Punches of the 47.6 mm turret size end in a 27 mm stem with an M12 stud, 15 mm long and threaded beyond its first 5 mm; this part screws onto it, takes the ram's blow and holds down the stripping spring. Measured from the stem's end, the spring, 60 mm outside and 30 mm inside, pushes up at the same level with 4.7 kN at rest and 12.9 kN at the bottom of the stroke, and a flat striker of 70 mm lands on top, 15 mm higher. The largest punch of this size, 32 mm in 4 mm mild steel, needs 161 kN; after regrinding, up to 5 mm of shims go between stem and head. Six tools a press make 600 heads a year, working in oil.

All the cutting force passes from the head into the end of the stem, a ring between 27 and 12 mm: 161 kN / 459 mm² = 350 MPa. Mild steel, which yields at about 235 MPa, could be dented there, and the punch would then lose length. I choose 42CrMo4, hardened and tempered.

The head is a disc of 60 x 15 mm with a knurled rim. Its diameter covers the whole spring, and its height brings the top level with the end of the stud. A 2 mm chamfer takes the sharp corner off the struck rim.

On the way up the thread alone holds the punch against the spring. In shear it sees about 12.9 kN / (π x 12 x 9 mm²) = 38 MPa. About 9 mm of thread stay engaged, also with 5 mm of shims, because the head then only leaves the unthreaded root of the stud.

A round part with one threaded bore is turned from bar. Blackening suffices in oil.

The part in CadQuery (millimetres):

```python
"""Punch head B."""

import cadquery as cq

HEAD_H = 15

thread = 12
head = 60

# the rim is knurled
result = (
    cq.Workplane("XY")
    .circle(head / 2)
    .extrude(HEAD_H)
    .faces(">Z")
    .edges()
    .chamfer(2)
    .faces(">Z")
    .workplane(origin=(0, 0, HEAD_H))
    .hole(thread)
)
```
